- Turning plate of an idle tailstock. It carries two rollers on which the work lies, and two posts for a latch.
- Datum: axis and front face.
- Behind: a spindle flange, 124 mm across, with a 70 mm register standing 7 mm proud. It has eight M12 threads on a 100 mm circle, the first at 22.5°, and two 10.05 mm dowel holes on the same circle at 0° and 180°.
- Posts with 32 mm tenons at x = ±125, y = 0. Roller pins with 40 mm tenons at x = ±76, y = -92.9. All tenons are 23 mm long and tapped M12 at the end.
- Fixtures use M16 threads, eight on a 330 mm circle, the first at 22.5°.
- A hand screw presses on the rim during loading.
- Load: 4.9 kN, 110 mm in front.
- A fixed plate stands 60 mm behind the front face; a 25 mm finger gap must remain.
- Exchanged on site, from the front. 40 a year.

The finger gap allows at most 35 mm of thickness, so the plate is 34 mm and nothing may stand out behind it. Four recesses, 53 mm wide and 10.2 mm deep, sink the washers and screws that hold posts and pins. They leave 23.8 mm of bore for the 23 mm tenons.

At 375 mm across, 14.5 mm of steel stays outside the M16 threads, and the rim is plain for the hand screw.

The blank is plasma cut from S355 and milled on both sides. A 70 mm register, 8 mm deep, centres it. Eight M12 screws go in from the front, their heads in counterbores 13 mm deep. The load tilts the joint with 4905 N x 0.144 m = 706 N m, which adds about 3.5 kN to the worst screw, far below its 40 kN preload.

Two dowels are pressed into blind holes and slip into the flange. They only set the angle, so plates can be exchanged.

The part in build123d (millimetres):

```python
"""Tail faceplate."""

import math
from functools import cache
from build123d import *

FACE_D, FACE_T = 375, 34
CLEAR = {4: 4.5, 5: 5.5, 6: 6.6, 8: 9, 10: 11, 12: 13.5, 16: 17.5, 20: 22}  # clearance holes
POINT, JIG_POINT = (0.5 / math.tan(math.radians(angle / 2)) for angle in (140, 118))  # a carbide and a high-speed steel drill's point, per mm of diameter
EDGE_BREAK = 0.5
REGISTER_D = 70
REGISTER_H = 8
FLANGE_PCD, FLANGE_SCREWS, FLANGE_COUNTERBORE = 100, 8, (20, 13)  # the faceplate is screwed on from the front
DOWEL_SEAT = 9.98
FIXTURE_PCD, FIXTURE_HOLES = 330, 8
TRUNNION_D = 90
POST_X = 125
POST_TENON = 32
PIN_RECESS = (53, 10.2)  # washers and screws lie sunk, so that the 26 mm behind the faceplate stay clear for a finger (ISO 13854)
ROLLER_D = 150
ROLLER_X = 76
ROLLER_Y = -math.sqrt(((ROLLER_D + TRUNNION_D) / 2) ** 2 - ROLLER_X ** 2)
ROLLER_TENON = 40
LOW = (Align.CENTER, Align.CENTER, Align.MIN)
HIGH = (Align.CENTER, Align.CENTER, Align.MAX)


def circle_of(pcd, count, start=0):
    return [(pcd / 2 * math.cos(a), pcd / 2 * math.sin(a)) for a in (math.radians(start + 360 * k / count) for k in range(count))]


def blind(d, depth, point=POINT):
    """A drilled hole with its point, down from each place in force."""
    Cylinder(d / 2, depth, align=HIGH, mode=Mode.SUBTRACT)
    with Locations((0, 0, -depth)):
        Cone(0, d / 2, d * point, align=HIGH, mode=Mode.SUBTRACT)


def through(d, places, z=0):
    with Locations(*[(x, y, z) for x, y in places]):
        Hole(d / 2)


def break_mouth(d):
    """Countersinks a hole's mouth, down from each place in force."""
    Cone(d / 2 - EDGE_BREAK, d / 2 + EDGE_BREAK, 2 * EDGE_BREAK, align=HIGH, mode=Mode.SUBTRACT)


def on_top(places, z):
    return Locations(*[(x, y, z) for x, y in places])


def underneath(places, z):
    return Locations(*[Location((x, y, z), (180, 0, 0)) for x, y in places])


FLANGE_HOLES, FLANGE_DOWELS = circle_of(FLANGE_PCD, FLANGE_SCREWS, 22.5), circle_of(FLANGE_PCD, 2)
FIXTURE_PLACES = circle_of(FIXTURE_PCD, FIXTURE_HOLES, 22.5)
POST_PLACES, ROLLER_PLACES = [(-POST_X, 0), (POST_X, 0)], [(-ROLLER_X, ROLLER_Y), (ROLLER_X, ROLLER_Y)]
FACE_DOWEL_DEPTH = 14


@cache
def faceplate():
    with BuildPart() as face:
        Cylinder(FACE_D / 2, FACE_T, align=HIGH)
        chamfer(face.edges().filter_by(GeomType.CIRCLE), 1)
        through(16, FIXTURE_PLACES)  # M16 for the fixture's driving bolts
        for side in (on_top(FIXTURE_PLACES, 0), underneath(FIXTURE_PLACES, -FACE_T)):
            with side:
                break_mouth(16)
        through(POST_TENON, POST_PLACES)
        with Locations((0, 0, -FACE_T)):
            Cylinder(REGISTER_D / 2, REGISTER_H, align=LOW, mode=Mode.SUBTRACT)  # H7 register for the spindle
        with on_top(FLANGE_HOLES, 0):
            CounterBoreHole(CLEAR[12] / 2, FLANGE_COUNTERBORE[0] / 2, FLANGE_COUNTERBORE[1])
            break_mouth(FLANGE_COUNTERBORE[0])
        with underneath(FLANGE_DOWELS, -FACE_T):
            blind(DOWEL_SEAT, FACE_DOWEL_DEPTH)
    return face.part


with BuildPart() as face:
    add(faceplate())
    through(ROLLER_TENON, ROLLER_PLACES)
    with on_top(POST_PLACES + ROLLER_PLACES, -FACE_T):
        Cylinder(PIN_RECESS[0] / 2, PIN_RECESS[1], align=LOW, mode=Mode.SUBTRACT)
    with underneath(POST_PLACES + ROLLER_PLACES, -FACE_T):
        break_mouth(PIN_RECESS[0])

result = face.part
```
